- Last but one gear in a small gearmotor's train. It turns on a fixed 2 mm steel pin.
- Datum: its underside on the pin's axis. It rests on another gear that turns on the pin; the housing's ceiling is 4.4 mm above.
- Driven by 18 teeth, module 0.5, unshifted, 11.25 mm away, reaching 1.6 mm up. Reduction 1.5:1.
- Drives 32 teeth, module 0.5, profile shift +0.15, on the same far axis, from 1.8 to 4.1 mm up. Reduction 8:3.
- The motor's pinion turns 0.35 mm below the datum, from 4.55 to 9.55 mm off the pin.
- 640 rpm; at stall, before friction, 4.4 N on the first mesh and 10 N on the second.
- 4,000 a year, greased at assembly.

Height is the tight dimension: two meshes must fit in 4.4 mm above a spinning pinion. The 27-tooth wheel is therefore only 1.5 mm thick. It lies flat on the datum over the motor's pinion and stops 0.3 mm short of the 32-tooth gear.

On top stands a 12-tooth pinion, up to 4.2 mm, which spans the driven gear's full 2.3 mm and leaves 0.2 mm to the ceiling.

Plain 12 and 32 teeth would want 11.0 mm centres, but the axes are 11.25 mm apart. A +0.4 shift on the pinion, with the mate's +0.15, makes up the difference and thickens the most heavily loaded teeth. With a form factor of 0.3, 10 N / (2.3 x 0.5 x 0.3) is 29 MPa, under half of acetal's strength.

Injection-moulded acetal runs on the steel pin with 0.15 mm of play.

CAD program (CadQuery, mm):

```python
"""Third gear."""

import math
import cadquery as cq

BOX_T = 18.8
BOX_WALL = 1.3
PIN_D = 2
RUN_PLAY = 0.15
COVER_PLAY = 0.2
LEAD_IN = 0.3
MODULE, PRESSURE_ANGLE, TOOTH_THINNING, ROOT_R = 0.5, 20, 0.05, 0.1
THIRD_WHEEL, THIRD_PINION = (27, 0, 1), (12, 0.4, 0.85)
THIRD_Z = 13.1
THIRD_T = 1.5


def polar(radius, angle):
    return radius * math.cos(math.radians(angle)), radius * math.sin(math.radians(angle))


def spur(gear):
    """The outline of an involute gear, with a gap on +x."""
    teeth, shift, addendum = gear
    pitch_r, pressure = MODULE * teeth / 2, math.radians(PRESSURE_ANGLE)
    base_r, root_r, tip_r = pitch_r * math.cos(pressure), pitch_r + MODULE * (shift - 1.25), pitch_r + MODULE * (shift + addendum)
    thickness = MODULE * (math.pi / 2 + 2 * shift * math.tan(pressure)) - TOOTH_THINNING
    mid_r = (base_r + tip_r) / 2

    def half_angle(radius):
        roll = math.acos(min(base_r / radius, 1))
        return math.degrees(thickness / (2 * pitch_r) + math.tan(pressure) - pressure - math.tan(roll) + roll)

    # the root fillets run from the root circle to the radial foot of each flank
    foot_r = math.sqrt((root_r + ROOT_R) ** 2 - ROOT_R**2)
    root_half = half_angle(root_r) + math.degrees(math.asin(ROOT_R / (root_r + ROOT_R)))
    step = 360 / teeth

    outline = cq.Workplane("XY").moveTo(*polar(root_r, root_half - step / 2))
    for i in range(teeth):
        middle = (i + 0.5) * step

        def flank(radius, side):
            return polar(radius, middle + side * half_angle(radius))

        outline = (
            outline.threePointArc(polar(root_r, i * step), polar(root_r, middle - root_half))
            .tangentArcPoint(flank(foot_r, -1), relative=False)
            .lineTo(*flank(base_r, -1))
            .threePointArc(flank(mid_r, -1), flank(tip_r, -1))
            .lineTo(*flank(tip_r, 1))
            .threePointArc(flank(mid_r, 1), flank(base_r, 1))
            .lineTo(*flank(foot_r, 1))
            .tangentArcPoint(polar(root_r, middle + root_half), relative=False)
        )
    return outline.close()


result = (
    spur(THIRD_WHEEL)
    .extrude(THIRD_T)
    .union(spur(THIRD_PINION).extrude(BOX_T - BOX_WALL - COVER_PLAY - THIRD_Z))
    .faces("<Z")
    .workplane(origin=(0, 0, 0))
    .cskHole(PIN_D + RUN_PLAY, PIN_D + 2 * LEAD_IN, 60)
)
```
